A fold-up edge guard hangs below its hinge when stowed. Its support folds out 90° to lie flat, and the guard turns 90° on the support to stand up; this plate joins the guard's front end to its M10 hinge bolt and stops the swing. Seen from the hinge axis with the guard stowed, the guard's end offers a 25 mm bar from 33 to 58 mm below and a 25 mm upright under it, both centred 17 mm inboard, and a fixed 10 mm pin stands 42 mm inboard and 10 mm above, projecting 9 mm from the support, of which a washer takes 2 mm. Raised, the guard takes a 500 N lean 393 mm from the hinge, outdoors; 400 plates are needed a year.

The lean makes 500 × 0.393 = 197 N m, and the pin is only 43 mm from the axis. It pushes back with 4.6 kN, so the plate is 8 mm S355, laser-cut, welded to the guard and coated.

- An arc-shaped slot round the hinge lets the pin travel 90°. Its end meets the pin when the guard stands, so no separate stop is needed.
- The slot is 10.8 mm wide, which leaves 0.4 mm round the pin for coating and weld error.
- Seven millimetres of pin bear in the plate: 4,600 / (7 × 10) = 66 MPa.
- The plate spreads inboard into a quadrant that keeps at least 10 mm of steel outside the arc. At the slot's end that meets the pin 5 mm remains, and at its other end 6.6 mm.
- A tail runs 110 mm down from the axis along bar and upright, so the weld takes the moment over a long line.

CAD program (CadQuery, mm):

```python
"""Flap lug."""

from math import atan2, cos, hypot, pi, sin
import cadquery as cq

PLATE = 8
CATCH = (10, 13)
FLAP_STOP = (-42, 10)


def flap_lug(slot):
    """An end lug of a flap, about its hinge: a tail along the flap's rib, and a quadrant that takes a lean of 500 N."""
    quadrant = ((-58, 25), (-61, -32), (-28, -66))
    return (
        cq.Workplane("XY")
        .polyline([(-28, -110), (-7, -110), (0, -56), (0, 16), *quadrant])
        .close()
        .extrude(PLATE)
        .edges("|Z").edges(">Y").fillet(12)
        .edges("|Z").edges("<X").fillet(25)
        .union(cq.Workplane("XY").circle(16).extrude(PLATE))
        .cut(cq.Workplane("XY").circle(10.2 / 2).extrude(PLATE))
        .cut(slot)
    )


def polar(r, angle, along=0):
    """The point at radius r and an angle about the hinge, moved along the tangent."""
    return (r * cos(angle) - along * sin(angle), r * sin(angle) + along * cos(angle))


reach, play = hypot(*FLAP_STOP), 0.4
half = CATCH[0] / 2 + play
start = atan2(*FLAP_STOP[::-1]) - play / reach
middle, end = start + pi / 4, start + pi / 2
slot = (  # its end meets the stop pin when the flap stands up
    cq.Workplane("XY")
    .moveTo(*polar(reach + half, start))
    .threePointArc(polar(reach + half, middle), polar(reach + half, end))
    .threePointArc(polar(reach, end, half), polar(reach - half, end))
    .threePointArc(polar(reach - half, middle), polar(reach - half, start))
    .threePointArc(polar(reach, start, -half), polar(reach + half, start))
    .close()
    .extrude(PLATE)
)

result = flap_lug(slot)
```
